At the encoder end of a hollow motor, one piece must hold the shaft's floating bearing and the encoder's circuit board in line with the motor. Depths count from the housing's end face. The housing has a 66 mm bore and four M4 threads on a 57 mm square; a 76 mm square cover goes on top, under the same screws. Inside, a 35 × 47 × 7 ball bearing sits on the shaft from 5 to 12 mm deep, and must be free to shift 1 mm outwards. It carries part of a 2 kg rotor and no thrust, at 3,600 rpm. Motor windings begin 19 mm deep and need 3 mm of air. Outside, a 46 mm encoder ring turns from 0 to 7 mm, with a 38.6 mm hub reaching in to the bearing; its radial set screw, 3 mm out, must stay reachable. The board stands on 2 mm spacers, 2 mm off the ring, with M3 holes on 48 × 26 mm. 200 a year.

The encoder ring's face lies 7 mm out, so a 7 mm flange puts the board's spacers level with it and the 2 mm gap follows without shims. The flange is 76 mm square, to match the cover.

A 66 mm spigot, 12 mm long, centres the piece in the housing and ends 7 mm short of the windings. The 47 mm bearing seat is bored into its end, 8 mm deep for the 7 mm bearing, which leaves the 1 mm of float. A ring 3 mm thick, with a 43 mm hole, separates bearing and encoder. It forms a 2 mm shoulder and clears the hub by 2.2 mm.

The ring turns in a recess 48 mm across and 8 mm deep, 1 mm clear at rim and back. A 3.4 mm hole from one edge leads a key to its set screw. I mill it from 6061 bar: the load is small, the volume is low, and what counts is that spigot and bearing seat are concentric.

The model, in CadQuery:

```python
"""X end bell."""

import cadquery as cq

SIDES = (1, -1)
LEAD_IN = 0.5
SLIP = 0.02
FLOAT, BEARING_SHOULDER = 1, 2  # end room and shoulder of the floating bearings
X_STATOR_D = 66
X_TAIL_BEARING = (35, 47, 7)
X_FLANGE_W = 76
X_FLANGE_SCREW = 28.5
X_BELL_T = 7
X_BELL_SPIGOT = 12
RECESS_D = 48
RECESS_DEEP = 8
RING_SCREW_Z = 4
BOARD_SCREWS = [(a * 24, b * 13) for a in SIDES for b in SIDES]
COARSE = {3: 0.5, 4: 0.7, 5: 0.8, 6: 1, 8: 1.25}
CLEARANCE = {3: 3.4, 4: 4.5, 5: 5.5, 6: 6.6, 8: 9}
DRILL_POINT = 0.182  # height of a 140 degree point over its diameter


def half_section(points):
    """(radius, z) points, revolved about Z."""
    return cq.Workplane("XZ").polyline(points).close().revolve(360, (0, 0, 0), (0, 1, 0))


def tapped(m, depth):
    """A blind tapped hole down from z = 0, with its pilot drilled three pitches deeper."""
    r, pilot = m / 2, (m - COARSE[m]) / 2
    floor = depth + 3 * COARSE[m]
    return half_section([(0, 0), (r, 0), (r, -depth), (pilot, -depth), (pilot, -floor), (0, -floor - 2 * pilot * DRILL_POINT)])


def seat(d, deep):
    """A bored seat up from z = 0, with a lead-in."""
    return half_section([(0, 0), (d / 2 + LEAD_IN, 0), (d / 2, LEAD_IN), (d / 2, deep), (0, deep)])


def spigot(d, high):
    """A register that stands on z = 0 and points down, with a lead-in."""
    r = (d - SLIP) / 2
    return half_section([(0, 0), (r, 0), (r, LEAD_IN - high), (r - LEAD_IN, -high), (0, -high)])


high = X_BELL_T
deep = X_BELL_SPIGOT
bearing = X_TAIL_BEARING

part = (
    cq.Workplane("XY")
    .rect(X_FLANGE_W, X_FLANGE_W)
    .extrude(high)
    .edges("|Z")
    .fillet(6)
    .union(spigot(X_STATOR_D, deep))
)

# bearing seat, recess and the bore between them
part = part.cut(seat(bearing[1], bearing[2] + FLOAT).translate((0, 0, -deep)))
part = part.cut(cq.Workplane("XY", origin=(0, 0, high)).circle(RECESS_D / 2).extrude(-RECESS_DEEP))
part = part.cut(cq.Workplane("XY").circle(bearing[1] / 2 - BEARING_SHOULDER).extrude(2 * (high + deep), both=True))

# flange screws
part = part.cut(
    cq.Workplane("XY")
    .rarray(2 * X_FLANGE_SCREW, 2 * X_FLANGE_SCREW, 2, 2)
    .circle(CLEARANCE[4] / 2)
    .extrude(high)
)

# board screws
board_screw = tapped(3, 6.5)
for x, y in BOARD_SCREWS:
    part = part.cut(board_screw.translate((x, y, high)))

# way to the ring's set screw
part = part.cut(
    cq.Workplane("XZ", origin=(0, X_FLANGE_W / 2, high - RING_SCREW_Z))
    .circle(CLEARANCE[3] / 2)
    .extrude((X_FLANGE_W - RECESS_D) / 2 + 0.5)
)

result = part
```
